The front wall of a pool cleaner's filter basket needs a sieve that holds back everything over 0.2 mm. The wall is a polypropylene moulding 2 mm thick. It has eight windows, 46 mm wide and 59 high, in two rows of four with bars of 6 mm between them, so the field measures 202 x 124 mm. When leaves clog it, the pump pulls with 0.03 bar, and the sieve must not tear out of any edge or bar. It should lie flush with the wall's inner face, so that the basket rinses clean. 30,000 are needed a year.

A clogged window carries 0.003 MPa x 46 x 59 = 8 N, which glue on polypropylene would not hold for long. I let the frame be moulded round the sheet instead. Woven polyester of 180 micron meets the 0.2 mm, and it melts well above polypropylene.

The blank is 208 x 130 mm, which puts 3 mm of mesh into the wall all round. Along every bar I cut a slot 4 mm wide. The plastic of the 6 mm bar runs through it and grips 1 mm of mesh on either side.

The slots end at the edge of the field. Each of the eight panes therefore stays joined to the outer border, and the operator lays one flat piece into the mould, not eight. A steel-rule die cuts outline and slots in one stroke.

The part in CadQuery (millimetres):

```python
"""Front mesh. The frame's bars key through its slots. Woven, 180 micron, and drawn as a solid sheet"""

import cadquery as cq

MESH_T, MESH_LAP, BAR_W, BAR_X = 0.5, 3, 6, 52
FIELD_W, FIELD_L = 202, 124  # the field of windows in the wall
FIELD_Y = 74  # its middle, from the foot of the wall

slot_w = BAR_W - 2
field = cq.Workplane("XY", origin=(0, FIELD_Y, 0))

# The bars across the field of windows: upright and level
upright = field.rarray(BAR_X, 1, 3, 1).rect(slot_w, FIELD_L).extrude(MESH_T)
level = field.rect(FIELD_W, slot_w).extrude(MESH_T)

mesh = (
    field.rect(FIELD_W + 2 * MESH_LAP, FIELD_L + 2 * MESH_LAP)
    .extrude(MESH_T)
    .cut(upright.union(level))
)

result = mesh
```
